This piece closes the front of a linear slide, 58 mm wide and 48.5 high, and holds the free end of its screw. Heights are from the base's underside. "In" and "out" are from the joint face with the base.

The screw's axis is 30 high. Its 15 mm bearing lies from 3 in to 2 out and must be free to slide as the screw grows; the shaft ends 4 out. A 20 mm round bumper, its back 6.5 in, stops the slider, which the motor can press against it with 155 N. The base has M4 threads at (±23, 21.5) and (±19, 6), but no pins.

Two side covers rest at height 46.1 on this piece, with M3 screws at ±15, 4.5 in. A dust strip lies at 48.5 under a clamp 33 mm wide and 8 long, which is held by M3 screws at ±5.5, 4.2 out.

The plate under the base runs on beneath it. Yearly need: 5,000.

Bearing seat, bumper seat, lugs and strip seat in one piece suit a die casting in A380. It is painted first, then machined on the joint face, bores, lugs and strip seat, because paint in the bearing's bore would take up its 0.02 mm of play.

A nose of 23.5 mm diameter reaches 9 mm in. Its mouth is bored to 20 mm for the bumper, 2.5 mm deep. Behind that, a 15.02 mm bore lets the bearing slide. It ends 6.4 mm out, which clears the shaft by 2.4 mm and leaves 3.6 mm of the 10 mm front.

The bearing also centres the cover: the screws have 4.5 mm holes, so it can shift before it is tightened. All four screws lie below the axis, so the motor's 155 N tilts the cover about its lower edge and puts about 105 N on each upper screw. There are 4 mm of metal under the heads. The upper counterbores run out at the sides, where less than 2 mm of wall would remain.

Lugs 9 mm long carry the side covers. Pockets from the joint face keep the walls thin. The foot is 0.4 mm high, clear of the plate.

The part in CadQuery (millimetres):

```python
"""Front cover."""

import math
import cadquery as cq

SIDES = (-1, 1)
PITCH = {2: 0.4, 2.5: 0.45, 3: 0.5, 4: 0.7, 5: 0.8}  # ISO metric coarse threads
CLEAR = {2: 2.4, 2.5: 2.9, 3: 3.4, 4: 4.5, 5: 5.5}  # their clearance holes
LEAD_IN = 0.3
BODY_W = 58
BASE_L = 626
TOP_H = 48.5  # top of the side covers
SLIDER_H = 59.5  # top of the slider's pads
AXIS_H = 30  # screw and motor
OVERTRAVEL = 3  # to the bumper at each end
SLIDER_Y = 565  # the slider's middle, at the front end of its stroke
END_SCREWS = [(s * x, h) for x, h in ((23, 21.5), (19, 6)) for s in SIDES]  # M4
SLIDER_L = 76
FLANGE_T = 5
FRONT_BEARING = (6, 15, 5)
BUMPER_D = 20
BUMPER_L = 8.5
BUMPER_SEAT = 2.5
FRONT_STOP_Y = SLIDER_Y + OVERTRAVEL + SLIDER_L / 2 + FLANGE_T
NOSE_D = 23.5
COVER_T = 2.4
COVER_R = 4
COVER_SCREW_X, COVER_SCREW_Y = 15, 4.5
LUG_W, LUG_L, LUG_T = 6, 9, 6  # what the side covers are screwed to
RETAINER_SCREW_X, RETAINER_Y, RETAINER_TAP = 5.5, 4.2, 5.7
RECESS_W = 34.5
SEAT_H = TOP_H  # the strip lies level from end to end
STOCK = 0.4  # on machined faces
ROOT_R = 0.6  # in inside corners
END_FOOT_H = 0.4
FRONT_T, FRONT_DOME, FRONT_EDGE = 10, 1, 2
FRONT_WALL, FRONT_RIM = 3.5, 2.8
FRONT_BORE = (8, 4)  # counterbores: diameter, metal under the head
LUG_H = TOP_H - COVER_T
FRONT_NOSE_L = BASE_L - FRONT_STOP_Y - BUMPER_L + BUMPER_SEAT


def oblong(x0, x1, y0, y1, r=0, top_r=None):
    """The face of a rectangle, with its corner radii."""
    top_r = r if top_r is None else top_r
    sketch = cq.Sketch().polygon([(x0, y0), (x1, y0), (x1, y1), (x0, y1), (x0, y0)])
    if r:
        sketch = sketch.vertices("<Y").fillet(r).reset()
    if top_r:
        sketch = sketch.vertices(">Y").fillet(top_r).reset()
    return list(sketch)[0]


def prism(y, face, amount, taper):
    """Extrudes a cross-section (x, height) from y along the y axis, drawn in by taper degrees."""
    start = face.outerWire()
    end = start.offset2D(-abs(amount) * math.tan(math.radians(taper)), "intersection")[0]
    solid = cq.Solid.makeLoft([start, end.moved(cq.Location((0, 0, -amount)))])
    plane = cq.Workplane("XZ", origin=(0, y, 0)).plane
    return cq.Workplane(obj=solid.moved(plane.location))


def turned(x, h, profile):
    """Revolves a profile of (diameter, y) about the line along y at x and height h."""
    corners = [(0, profile[0][1]), *((d / 2, y) for d, y in profile), (0, profile[-1][1])]
    return cq.Workplane("XY").polyline(corners).close().revolve(360, (0, 0, 0), (0, 1, 0)).translate((x, 0, h))


def front_pockets():
    """The coring between rim, bearing tube, screw bosses and lugs."""
    z0, z1 = END_FOOT_H + FRONT_RIM, TOP_H - 2.2
    lug_z = LUG_H - LUG_T
    return (
        cq.Sketch()
        .push([(0, (z0 + z1) / 2)])
        .rect(BODY_W - 2 * FRONT_RIM, z1 - z0)
        .push([(0, AXIS_H)])
        .circle(NOSE_D / 2 + 0.4, mode="s")
        .push(END_SCREWS)
        .circle(FRONT_BORE[0] / 2 + 2, mode="s")
        .push([(s * (19 + BODY_W / 2) / 2, 4) for s in SIDES])
        .rect(BODY_W / 2 - 19, 8, mode="s")
        .push([(s * COVER_SCREW_X, (lug_z + TOP_H) / 2) for s in SIDES])
        .rect(LUG_W, TOP_H - lug_z, mode="s")
        .push([(s * RETAINER_SCREW_X, (AXIS_H + TOP_H) / 2) for s in SIDES])
        .rect(5.2, TOP_H - AXIS_H, mode="s")
        .reset()
        .clean()
        .vertices()
        .fillet(0.9)
        .reset()
    )


def front_cover_casting():
    dome = (BODY_W / 2) ** 2 / (2 * FRONT_DOME)
    cover = prism(0, oblong(-BODY_W / 2, BODY_W / 2, END_FOOT_H, TOP_H + STOCK, 3, COVER_R), FRONT_T + 1, 1.5)
    cover = cover.intersect(cq.Workplane("XY", origin=(0, FRONT_T - dome, 0)).circle(dome).extrude(SLIDER_H))
    cover = cover.faces(">Y").edges().fillet(FRONT_EDGE)

    # the bearing nose and the lugs for the side covers
    root = NOSE_D + FRONT_NOSE_L / 20
    cover = cover.union(
        turned(0, AXIS_H, [(root + 2 * ROOT_R, 0), (root + 0.6 * ROOT_R, -0.3 * ROOT_R), (root, -ROOT_R), (NOSE_D, -FRONT_NOSE_L)])
    )
    for s in SIDES:
        lug = oblong(s * COVER_SCREW_X - LUG_W / 2, s * COVER_SCREW_X + LUG_W / 2, LUG_H - LUG_T, LUG_H + STOCK, 1)
        cover = cover.union(prism(0, lug, -LUG_L, 1.5))

    for pocket in front_pockets():
        room = prism(-STOCK, pocket, FRONT_T - FRONT_WALL + STOCK, 3)
        cover = cover.cut(room.faces(">Y").edges().fillet(0.5))

    head, under = FRONT_BORE
    for x, h in END_SCREWS:
        cover = cover.cut(turned(x, h, [(CLEAR[4], -STOCK), (CLEAR[4] + 0.4, under), (head - 0.3, under), (head + 0.3, FRONT_T)]))
    for x, h in END_SCREWS[:2]:  # the upper counterbores run out at the sides
        x0, x1 = sorted((x, math.copysign(BODY_W / 2 + 1, x)))
        cover = cover.cut(prism(under, oblong(x0, x1, h - head / 2 + 0.2, h + head / 2 - 0.2), FRONT_T - under, -2.5))
    return cover


FRONT_SEAT_D, FRONT_BORE_L = FRONT_BEARING[1] + 0.02, FRONT_NOSE_L + FRONT_T - 3.6  # the outer ring slides in it

cover = front_cover_casting()

# lug tops and their screw holes
cover = cover.cut(
    cq.Workplane("XY", origin=(0, -LUG_L / 2, LUG_H))
    .pushPoints([(s * COVER_SCREW_X, 0) for s in SIDES])
    .rect(2 * LUG_W, LUG_L)
    .extrude(TOP_H - LUG_H)
)
cover = cover.cut(
    cq.Workplane("XY", origin=(0, 0, LUG_H))
    .pushPoints([(s * COVER_SCREW_X, -COVER_SCREW_Y) for s in SIDES])
    .circle(3 / 2)
    .extrude(-LUG_T)
)

# bumper seat and bearing bore
d = FRONT_SEAT_D
bore = [
    (BUMPER_D + 2 * LEAD_IN, 0),
    (BUMPER_D, LEAD_IN),
    (BUMPER_D, BUMPER_SEAT),
    (d + 2 * LEAD_IN, BUMPER_SEAT),
    (d, BUMPER_SEAT + LEAD_IN),
    (d, FRONT_BORE_L),
]
cover = cover.cut(turned(0, AXIS_H, [(dia, y - FRONT_NOSE_L) for dia, y in bore]))

# strip seat
cover = cover.cut(
    cq.Workplane("XY", origin=(0, FRONT_T / 2, SEAT_H)).rect(RECESS_W, FRONT_T).extrude(1)
)

# blind M3 threads, with the tap drill's run-out under them
retainer_screws = cq.Workplane("XY", origin=(0, 0, SEAT_H)).pushPoints([(s * RETAINER_SCREW_X, RETAINER_Y) for s in SIDES])
cover = cover.cut(retainer_screws.circle(3 / 2).extrude(-RETAINER_TAP))
cover = cover.cut(
    cq.Workplane("XY", origin=(0, 0, SEAT_H))
    .pushPoints([(s * RETAINER_SCREW_X, RETAINER_Y) for s in SIDES])
    .circle((3 - PITCH[3]) / 2)
    .extrude(-(RETAINER_TAP + 2 * PITCH[3]))
)

result = cover
```
